The hub joins a polymer centrifuge rotor to its drive shaft and takes the lid's knob. Heights are from the large end of the shaft's cone.

- Shaft: cone 36° included, Ø22 at 0; cross pin Ø4 x 28 centred at 4.5; M8 stud ending at 38.3. The rotor must sit on the cone before the nut turns, and the nut must not engage unless the pin does.
- Nut: flange Ø21.6 x 2.5, neck Ø12, on a spring washer Ø18 x 2.6. It stays in the hub and takes 5 turns of 1.25 mm at 5 N·m, about 3 kN.
- Body: bore Ø30 from 6 to 45; boss Ø45, top at 45, with three M2.5 threads (90°, 210°, 330°) and two Ø3 dowel holes (0°, 180°) on 19 mm radius.
- Knob, shut: M26 x 1.5 thread from 49.8 to 55, Ø24 nose down to 46.2; its retaining ring comes down to 59.6.
- 12,000 rpm, 0.3 N·m; autoclave at 121 °C.
- 400 a year.

A steady 3 kN on a precise cone, with steam cleaning, asks for stainless steel; 303 turns well. The cone and spigot are cut in one chucking, so that the body runs true to the shaft.

The spigot is Ø30.07, a press fit in the body. A flange 4 mm thick takes three countersunk screws and two dowels.

The nut's pocket is Ø22, with its floor at 29.5 mm, which gives the stud its 5 turns. A circlip groove above leaves the nut 6.75 mm of rise, so the stud lifts it and the cone seats first.

The foot's slot is 4.2 mm wide and 7 deep. If the pin misses it, the hub stands 6.5 mm high and the stud ends just short of the nut.

The Ø31 collar ends at 59 mm, below the knob's ring. It has 7.5 mm of M26 thread, a 3 mm relief behind it for the threading tool, and a plain Ø28 mouth.

The model, in OpenSCAD:

```openscad
// Hub, foot down. Z = 0 is 2 mm below the large end of the shaft's cone, so heights here are 2 mm more than in the brief.

$fn = 96;
eps = 0.01;

BOSS_R = 22.5;
BOSS_Z = 47;
SEAT_R = 15;
FLANGE_T = 4;
COLLAR_R = 15.5;
COLLAR_Z = 61;
GUIDE_R = 14;
GUIDE_Z = 58;
LID_THREAD = 26;
THREAD_END_Z = 50.5;
RELIEF_W = 3;
// room of the nut: its mouth leads the circlip in, its floor centres the spring
POCKET_R = 11;
POCKET_MOUTH_R = 12;
SPRING_SEAT_R = 9.2;
SPRING_Z = 31.5;
// the spigot is pressed into the body, and still grips its boss at top speed
HUB_FOOT_Z = 2;
SPIGOT_GRIP = 0.07;
CONE_R = 11;
CONE_ANGLE = 18;
STUD_HOLE_R = 5;
// for the shaft's 4 mm cross pin; until that is in the slot, the nut can't reach its thread
SLOT_W = 4.2;
SLOT_DEPTH = 7;
SLOT_LEAD_IN = 1;
BOLT_R = 19;
SCREW_ANGLES = [90, 210, 330];
PIN_ANGLES = [0, 180];
SCREW_HEAD_D = 5.6;
SCREW_CLEAR_D = 2.9;
PIN_D = 3;
FLANGE_Z = BOSS_Z + FLANGE_T;
NUT_FLANGE_T = 2.5;
SHAFT_PITCH = 1.25;
NUT_TURNS = 5;
SPRING_H = 2.6;
NUT_GROOVE_R = 11.5;
NUT_CLIP_T = 1;
CLIP_PLAY = 0.1;
NUT_PLAY = NUT_TURNS * SHAFT_PITCH + 0.5;  // the shaft's end lifts the nut, so that the rotor comes down on its cone at once
NUT_Z = SPRING_Z + SPRING_H;
NUT_CLIP_Z = NUT_Z + NUT_FLANGE_T + NUT_PLAY;

function unit(v) = v / norm(v);

// Points of the arc that rounds corner p, between its neighbours a and b.
function fillet(a, p, b, r, steps = 12) =
    let (
        u = unit(a - p),
        v = unit(b - p),
        half = acos(u * v) / 2,
        c = p + unit(u + v) * r / sin(half),
        t = p + u * r / tan(half) - c,
        start = atan2(t.y, t.x),
        sweep = sign(cross(-u, v)) * (180 - 2 * half)
    )
    [for (i = [0 : steps]) c + r * [cos(start + sweep * i / steps), sin(start + sweep * i / steps)]];

// A closed outline; a corner is [r, z], or [r, z, fillet radius].
module outline(corners) {
    n = len(corners);
    xy = [for (c = corners) [c[0], c[1]]];
    polygon([
        for (i = [0 : n - 1])
            each len(corners[i]) > 2
                ? fillet(xy[(i + n - 1) % n], xy[i], xy[(i + 1) % n], corners[i][2])
                : [xy[i]]
    ]);
}

module polar(r, angle, z = 0) {
    rotate([0, 0, angle]) translate([r, 0, z]) children();
}

SPIGOT_R = SEAT_R + SPIGOT_GRIP / 2;
HUB_RELIEF_R = LID_THREAD / 2 + 0.2;
HUB_RELIEF_Z = THREAD_END_Z - RELIEF_W;
NUT_GROOVE_TOP = NUT_CLIP_Z + NUT_CLIP_T + CLIP_PLAY;
CONE_TOP_Z = HUB_FOOT_Z + (CONE_R - STUD_HOLE_R) / tan(CONE_ANGLE);
HUB_SPIGOT = [[SPIGOT_R - 0.5, HUB_FOOT_Z], [SPIGOT_R, HUB_FOOT_Z + 1.5], [SPIGOT_R, BOSS_Z, 0.5], [BOSS_R, BOSS_Z, 0.4]];
HUB_COLLAR = [[BOSS_R, FLANGE_Z, 0.5], [COLLAR_R, FLANGE_Z, 0.5], [COLLAR_R, COLLAR_Z, 0.4]];
HUB_GUIDE = [[GUIDE_R, COLLAR_Z, 0.4], [GUIDE_R, GUIDE_Z, 0.4], [LID_THREAD / 2, GUIDE_Z]];
HUB_RELIEF = [[LID_THREAD / 2, THREAD_END_Z], [HUB_RELIEF_R, THREAD_END_Z], [HUB_RELIEF_R, HUB_RELIEF_Z]];
HUB_POCKET_MOUTH = [[POCKET_MOUTH_R, HUB_RELIEF_Z], [POCKET_R, HUB_RELIEF_Z - 2]];
HUB_GROOVE = [[POCKET_R, NUT_GROOVE_TOP], [NUT_GROOVE_R, NUT_GROOVE_TOP], [NUT_GROOVE_R, NUT_CLIP_Z], [POCKET_R, NUT_CLIP_Z]];
HUB_FLOOR = [[POCKET_R, SPRING_Z + POCKET_R - SPRING_SEAT_R], [SPRING_SEAT_R, SPRING_Z], [STUD_HOLE_R, SPRING_Z]];
HUB_CONE = [[STUD_HOLE_R, CONE_TOP_Z], [CONE_R, HUB_FOOT_Z, 1]];

module slot() {
    w = SLOT_W / 2;
    mouth = w + SLOT_LEAD_IN;
    translate([0, 0, HUB_FOOT_Z])
        rotate([90, 0, 90])
            linear_extrude(height = 2 * BOSS_R, center = true)
                polygon([
                    [-mouth, -eps], [mouth, -eps], [mouth, 0], [w, SLOT_LEAD_IN],
                    [w, SLOT_DEPTH], [-w, SLOT_DEPTH], [-w, SLOT_LEAD_IN], [-mouth, 0]
                ]);
}

module flange_hole(d) {
    translate([0, 0, -FLANGE_T - eps]) cylinder(h = FLANGE_T + 2 * eps, d = d);
}

module screw_hole() {
    head_r = SCREW_HEAD_D / 2;
    flange_hole(SCREW_CLEAR_D);
    translate([0, 0, -head_r]) cylinder(h = head_r + eps, r1 = 0, r2 = head_r + eps);
}

module hub() {
    difference() {
        rotate_extrude()
            outline(concat(HUB_SPIGOT, HUB_COLLAR, HUB_GUIDE, HUB_RELIEF, HUB_POCKET_MOUTH, HUB_GROOVE, HUB_FLOOR, HUB_CONE));
        slot();
        for (a = SCREW_ANGLES) polar(BOLT_R, a, FLANGE_Z) screw_hole();
        for (a = PIN_ANGLES) polar(BOLT_R, a, FLANGE_Z) flange_hole(PIN_D);
    }
}

hub();
```
